From the elevation gear of a sun tracker, torque and weight must pass through a sealed wall to the instrument arm. Measure everything outward from the gear's output face, and angles anticlockwise as seen from the gear.

- Gear: 50 mm face, 14 mm hole 4 mm deep, six M5 threads on a 40 mm circle from 0 degrees, 4 mm dowel at radius 20, 30 degrees.
- A 2 mm steel flag with a 28.3 mm bore must lie from 6 to 8 mm, held by the same screws.
- A 25 mm lip seal runs between 26 and 33 mm. The wall reaches from 14.5 to 34.5 mm; its hole is 37 mm wide up to 25.5 mm, and 26 mm beyond the seal.
- Arm plate: a 25.05 mm recess, 2 mm deep, whose floor is at 47.5 mm. Four M4 screws on an 18 mm circle from 0 degrees, and two 3 mm dowels on the same circle between them, at 135 and 315 degrees.

Payload: 69 N at 122 mm. Torque: 12 Nm, and 34 Nm if the drive stalls. The outer end stands in the weather, -40 to +50 degrees C. 300 a year.

One end is bolted to a gear, the other stands in the rain, and a seal rubs between them. I turn it in one piece from 303 stainless and passivate it.

A 50 x 6 mm flange meets the gear, with a 13.975 mm pilot 3 mm long to centre it. Behind the flange a 28 mm shoulder, 12 mm long, centres the flag, which slips over the 25 mm shaft first. The M5 heads clear this shoulder by 1.75 mm.

From there the shaft runs at 25 mm through the seal and into the arm's recess. It is weakest at the drilled outer end: a stall gives 34,000 x 12.5 / 33,000 = 13 MPa. The weight adds 69 x 104 / 1,534 = 4.7 MPa at the shoulder.

The end has four M4 threads 10 mm deep, with 1.5 mm of metal outside them, and two reamed 3 mm holes. In a stall each dowel would take at most 34,000 / 18 = 1.9 kN.

The seal has to go on over this end. A 25 mm seal wants a lead-in from 22.5 mm, and the 0.5 mm chamfer leaves 24 mm, where the lip may fold or be cut. A longer chamfer would eat up the 2 mm seat in the arm, so I have the seal greased and slid on over a polished steel sleeve, 22 mm at its nose and 25.5 mm outside. The sleeve's skirt, 25.1 mm inside, slips 5 mm over the shaft and covers the chamfer; the wall's 26 mm hole passes it with 0.25 mm all round. Its nose is hollowed to 21.5 mm, 5 mm deep, for dowels that already stand in the shaft and reach 21 mm across. Once the wall is in place, the sleeve is pulled off outward. One sleeve serves every shaft, and whoever refits the wall later needs it too.

The part in OpenSCAD (millimetres):

```openscad
// Elevation shaft. Its origin lies on the gear's output face; z points into the gear, so outward is -z.

$fn = 96;
eps = 0.01;

PITCH = 0.7;        // M4
CLEAR = 5.5;        // M5
THREAD_DEPTH = 10;  // M4
FIT = 0.05;         // play of a spigot in its bore
LEAD = 0.5;         // lead-in chamfer
DOWEL = 3;
DOWEL_DEPTH = 4.5;

function polar(radius, angle) = [radius * cos(angle), radius * sin(angle)];
function ring(diameter, count, start = 0) =
    [for (k = [0 : count - 1]) polar(diameter / 2, start + k * 360 / count)];

OUTPUT_D = 50;
OUTPUT_PILOT_D = 14;
OUTPUT_PILOT_H = 3;
OUTPUT_SCREWS = ring(40, 6);
OUTPUT_DOWEL = polar(20, 30);
OUTPUT_DOWEL_D = 4;
FLAG_T = 2;
EYE_BEAM = 7.5;
COVER_T = 8;
SHAFT_D = 25;
STUB = 11;
ARM_SCREWS = ring(18, 4);
COVER_SPIGOT = 10;
COVER_PILOT = 2;
SHAFT_SHOULDER_D = 28;
SHAFT_SHOULDER = 12;
SHAFT_FLANGE = 6;
ARM_RECESS = 2;
ARM_DOWELS = ring(18, 2, 45);
COVER_H = COVER_T + COVER_SPIGOT + COVER_PILOT;
OUTPUT_AT = COVER_H + EYE_BEAM + FLAG_T / 2 + SHAFT_FLANGE;
SHAFT_LENGTH = OUTPUT_AT + STUB + ARM_RECESS;

// Holes go down from z = 0
module hole(places, d, depth) {
    for (p = places)
        translate([p[0], p[1], -depth])
            cylinder(d = d, h = depth + eps);
}

module tapped(places, d, pitch, depth) {
    hole(places, d, depth);
    hole(places, d - pitch, depth + 1.6 * pitch);
}

module reamed(places, d, depth) {
    hole(places, d, depth);
    hole(places, d - 0.2, depth + 0.6);
}

module underside(z) {
    translate([0, 0, z]) mirror([0, 0, 1]) children();
}

// The outer end's chamfer is too short for the lip seal, which goes on over a tapered fitting sleeve
shoulder = -SHAFT_FLANGE - SHAFT_SHOULDER;
pilot = OUTPUT_PILOT_D - FIT / 2;

module blank() {
    rotate_extrude()
        polygon([
            [0, -SHAFT_LENGTH],
            [SHAFT_D / 2 - LEAD, -SHAFT_LENGTH],
            [SHAFT_D / 2, -SHAFT_LENGTH + LEAD],
            [SHAFT_D / 2, shoulder],
            [SHAFT_SHOULDER_D / 2 - LEAD, shoulder],
            [SHAFT_SHOULDER_D / 2, shoulder + LEAD],
            [SHAFT_SHOULDER_D / 2, -SHAFT_FLANGE],
            [OUTPUT_D / 2 - LEAD, -SHAFT_FLANGE],
            [OUTPUT_D / 2, -SHAFT_FLANGE + LEAD],
            [OUTPUT_D / 2, -LEAD],
            [OUTPUT_D / 2 - LEAD, 0],
            [pilot / 2, 0],
            [pilot / 2, OUTPUT_PILOT_H - LEAD],
            [pilot / 2 - LEAD, OUTPUT_PILOT_H],
            [0, OUTPUT_PILOT_H]
        ]);
}

difference() {
    blank();
    hole(OUTPUT_SCREWS, CLEAR, SHAFT_FLANGE + eps);
    hole([OUTPUT_DOWEL], OUTPUT_DOWEL_D, SHAFT_FLANGE + eps);
    underside(-SHAFT_LENGTH) {
        tapped(ARM_SCREWS, 4, PITCH, THREAD_DEPTH);
        reamed([for (p = ARM_DOWELS) [-p[0], p[1]]], DOWEL, DOWEL_DEPTH);
    }
}
```
